The gas plenum of a vacuum furnace has an outer skin, 821.5 mm inside, that comes off for repairs. It needs an inner ledge at two places, and one part should serve both.

- At the front edge, the ledge meets a fixed ring with six 9 mm holes on a 782 mm circle, the first 30° from the horizontal. M8 screws from the front hold the skin there; its weight lies on rails.
- Near the rear, the ledge keeps a loose, split seal ring, 790 mm outside, from wandering forward. Gas presses that ring rearward, on to the plenum's end ring.
- A drum, 729.4 mm outside, passes through both. It rests on its lower side and grows 1.4% in diameter at full heat, and mustn't touch.
- Vacuum and nitrogen; the skin reaches an estimated 600 °C.
- Two per furnace, 24 a year.

One flat ring can be both a threaded ledge and a keeper, which saves a second kind of part. It is cut by laser from stainless plate, 821.5 mm outside, so that it fits the skin and can be welded to it.

The bore must clear the drum yet hold the seal ring, and 760 mm does both. The drum's top rises by 729.4 × 0.014 = 10 mm; the gap is (760 − 729.4) / 2 = 15 mm, so 5 mm remains. The seal ring is covered by (790 − 760) / 2 = 15 mm all round.

The front job sets the thickness. In 6.35 mm plate an M8 thread has 6.35 / 1.25 = 5 turns, so the screws need no nuts, which nobody could reach inside the closed plenum.

At the rear the six tapped holes stay empty. They do no harm, since the seal ring seals against the end ring and not against this one.

CAD program (CadQuery, mm):

```python
"""Skin ring."""

import cadquery as cq

GA14 = 1.9
T6 = 6.35
PLENUM_R = 412.65
SKIN_RING_BORE, SKIN_SCREWS = 760, (782, 6)  # the plenum's skin comes off, to renew pins, rods and nozzles

screw_circle, screw_count = SKIN_SCREWS

result = (
    cq.Workplane("XY")
    .circle(PLENUM_R - GA14)
    .circle(SKIN_RING_BORE / 2)
    .extrude(T6)
    # the first screw is 30° from the horizontal, so two lie on the vertical centre line
    .polarArray(screw_circle / 2, 180 / screw_count, 360, screw_count)
    .circle(8 / 2)
    .cutThruAll()
)
```
